- When a lid shuts, this part brings a coded magnet in front of a safety switch.
- Datum: the underside of the lid's steel frame with the lid shut, and the switch's sensing face, which looks inboard.
- Frame tube above: from 20 mm inboard to 20 mm outboard of that face.
- Switch body: 5.5 to 21.5 mm below the frame, 44 mm long. It senses up to 8 mm away; the magnet must pass it by at least 2 mm.
- Magnet: 36 x 12 x 7 mm, two M3 holes 23 mm apart, heads sunk 3.5 mm, screws M3 x 6.
- The lid swings, so hands and work can knock the part when it is open.
- 1,000 a year.

The magnet has to hang below the frame, beside the switch. A flat plate welded edge-on to the tube's underside does that without a bend.

The plate is 19 mm high and 36 mm long. The magnet fills its lower 12 mm, from 7 to 19 mm under the frame, so its whole height faces the switch. The upper 7 mm stays free for the weld. With the plate's outer face 9.5 mm inboard of the switch, the 7 mm magnet passes at 2.5 mm, well inside the 8 mm range.

At 3 mm thickness the M3 x 6 screws get 2.5 mm of thread, five turns, and don't stand out behind. That thickness also resists a knock on so short a plate. The two lower corners are rounded to 2 mm, since they point at the user's hands when the lid is up.

It is S235, laser cut, tapped in a jig, tumbled, and coated with the lid after welding, with both M3 threads plugged so that the coat doesn't clog them.

The part in CadQuery (millimetres):

```python
"""Lid flag, drawn flat: y is the height, with the frame's underside at y = 0; z points outboard, with the switch's sensing face at z = 12.5."""

import cadquery as cq

BRACKET = 3
SWITCH_HOLES = 23
KEEPER = (36, 12, 7)
LID_FLAG = (36, 19)

result = (
    cq.Workplane("XY")
    .center(0, -LID_FLAG[1] / 2)
    .rect(*LID_FLAG)
    .extrude(BRACKET)
    .edges("|Z and <Y")
    .fillet(2)
    .cut(
        cq.Workplane("XY")
        .center(0, KEEPER[1] / 2 - LID_FLAG[1])
        .rarray(SWITCH_HOLES, 1, 2, 1)
        .circle(3 / 2)
        .extrude(BRACKET)
    )
)
```
